Design the rear panel of a rainproof steel switch box that hangs outdoors on four wall screws; 60,000 are needed a year. From the midpoint between the two lower screws, 106 mm apart, the upper pair sits 163 mm higher and must let the box hang on pan heads up to 9.5 mm across, and 1/2 to 1 inch conduits may enter on the centreline at 4 and 159 mm. The four walls, 159.6 x 218.8 mm inside, lap 12 mm flanges of 1.2 mm sheet behind the panel, and the side flanges need locating at (±74, 31) and (±74, 131); M4 screws hold the switch unit at (-30.5, 78) and (56.5, 124), the installer's M4 screw that bonds the neutral bar to the panel goes in at (21.5, 35), spare M4 threads are wanted at (-53, 76) and (±63, 20), an M5 earth screw at (-29, 39) reaches 5 mm behind the inner face, and a 100 N haul on the handle, 137 mm out from the house wall, tips the box with 13.7 N m.

The panel must stand off the house wall, hold threads in thin sheet and line up the side walls for welding. It is pressed from 1.2 mm galvanised steel and painted; the welds also bond it to the walls.

- **Feet:** four cones stand 4.2 mm deep. The flanges take 1.2 mm of that, and the earth screw's tip still clears the house wall by 0.4 mm.
- **Mounting:** the lower feet have 7 mm holes. The upper ones have keyholes with a 10 mm eye and a 7 mm slot, so the box can hang before it is tightened. The haul puts 13.7 / 0.163 = 84 N on a pair of screws.
- **Threads:** flat sheet gives M4 only 1.2 / 0.7 = 1.7 turns. Drawn collars make the thread 2.5 mm long, or 3.6 turns.
- **Pegs:** 4 mm across and 0.7 mm high, they locate the side flanges without standing through them.
- **Conduits:** two sets of concentric rings hang on 2.4 mm ties.

The part in build123d (millimetres):

```python
"""Back. The midpoint between the lower screws lies at x = 0, y = 29; z runs from the house wall into the box."""

from build123d import *

T, BEND = 1.2, 1.2  # sheet and inside radius
CORNER, SEAM = T + BEND, 0.2
HALF = 81
LENGTH = 222
FOOT = 3
FACE = 90
BACK_Z = FOOT + T
FLOOR = FOOT + 2 * T
WALL_Y = 0.8
KO_SMALL = (34.9, 28.2, 22.2, 15)
KO_LAND = 0.7
KO_STEP, KO_TIE = T + 0.05, 2.4  # each ring is sheared right through between its ties; paint shuts the cut
KO_BACK_Y = (33, 188)
FEET_X, FEET_Y, FOOT_D, FOOT_FLAT, MOUNT_D, KEYHOLE_D, KEYHOLE_L = 53, (29, 190), 30, 17, 7, 10, 5
COLLAR_WALL, COLLAR_H, EARTH_AT = 0.85, 1.3, (-29, 68)
EARTH_D = 5
PEG_D, PEG_H, PEG_X, PEGS_Y = 4, 0.7, 74, (60, 160)  # half-sheared pegs locate the sides on the back
SPARE_COLLARS = [(-53, 105), (-63, 49), (63, 49)]
AXIS_Y = 105
POLES = (-9.5, 25.5)
NEUTRAL_X = sum(POLES) / 2
NEUTRAL_Y = -36
TIER_W = 10
FIX_X = 13.5
EARS = [(-30.5, 2), (56.5, 48)]
BOND_AT = (NEUTRAL_X + FIX_X, NEUTRAL_Y - TIER_W / 2)
COLLARS = [(*EARTH_AT, EARTH_D), *[(x, y, 4) for x, y in SPARE_COLLARS], *[(x, AXIS_Y + y, 4) for x, y in (*EARS, BOND_AT)]]  # x, y, thread


def knockout(plane, sizes, tangent=True):
    """Rings sheared into this face, sunk and flush in turn; tangent ones rise from its origin."""
    for k, d in enumerate(sizes):
        rise = min(k, 2) * KO_LAND + sizes[min(k, 2)] / 2 if tangent else 0
        sunk = plane.location * Pos(0, rise, -KO_STEP)
        add(Solid.make_cylinder(d / 2, KO_STEP, Plane(sunk)), mode=Mode.ADD if k % 2 else Mode.SUBTRACT)
        for x in [d / 2] if d == sizes[-1] else [d / 2, -d / 2]:  # the slug hangs on one tie, each ring on two
            for z, mode in ((0, Mode.ADD), (KO_STEP / 2, Mode.SUBTRACT)):
                add(Solid.make_cylinder(KO_TIE / 2, KO_STEP / 2, Plane(sunk * Pos(x, 0, z))), mode=mode)


def back_form(inset):
    with BuildPart() as form:
        with Locations((0, -10, BACK_Z + inset)):
            Box(2 * HALF + 10, LENGTH + 20, 30, align=(Align.CENTER, Align.MIN, Align.MIN))
        with Locations([(x, y, BACK_Z + inset) for x in (-PEG_X, PEG_X) for y in PEGS_Y]):
            Cylinder(PEG_D / 2, 2 * PEG_H)
        with Locations([(x, y, inset) for x in (-FEET_X, FEET_X) for y in FEET_Y]):
            Cone(FOOT_FLAT / 2, FOOT_D / 2, BACK_Z, align=(Align.CENTER, Align.CENTER, Align.MIN))
        for y in KO_BACK_Y:
            knockout(Plane((0, y, BACK_Z + inset), (0, 1, 0), (0, 0, -1)), KO_SMALL, tangent=False)
    return form.part


def mounting_holes():
    with BuildSketch() as holes:
        with Locations((0, FEET_Y[0])), GridLocations(2 * FEET_X, 0, 2, 1):
            Circle(MOUNT_D / 2)
        with Locations((0, FEET_Y[1] - 3)), GridLocations(2 * FEET_X, 0, 2, 1):  # the eye passes a No. 10 or M5 pan head
            Circle(KEYHOLE_D / 2)
            with Locations((0, KEYHOLE_L / 2)):
                SlotCenterToCenter(KEYHOLE_L, MOUNT_D, rotation=90)
    return holes.sketch


with BuildPart() as back:
    add(back_form(0))
    add(back_form(T), mode=Mode.SUBTRACT)
    start = WALL_Y + CORNER + SEAM
    with Locations((0, start)):
        Box(2 * (HALF - CORNER - SEAM), LENGTH - CORNER - start, FACE, align=(Align.CENTER, Align.MIN, Align.MIN), mode=Mode.INTERSECT)
    extrude(mounting_holes(), FLOOR, mode=Mode.SUBTRACT)
    for x, y, d in COLLARS:  # drawn collars, tapped
        with Locations((x, y, BACK_Z)):
            Cylinder(d / 2 + COLLAR_WALL, COLLAR_H, align=(Align.CENTER, Align.CENTER, Align.MAX))
            Hole(d / 2)

result = back.part
```
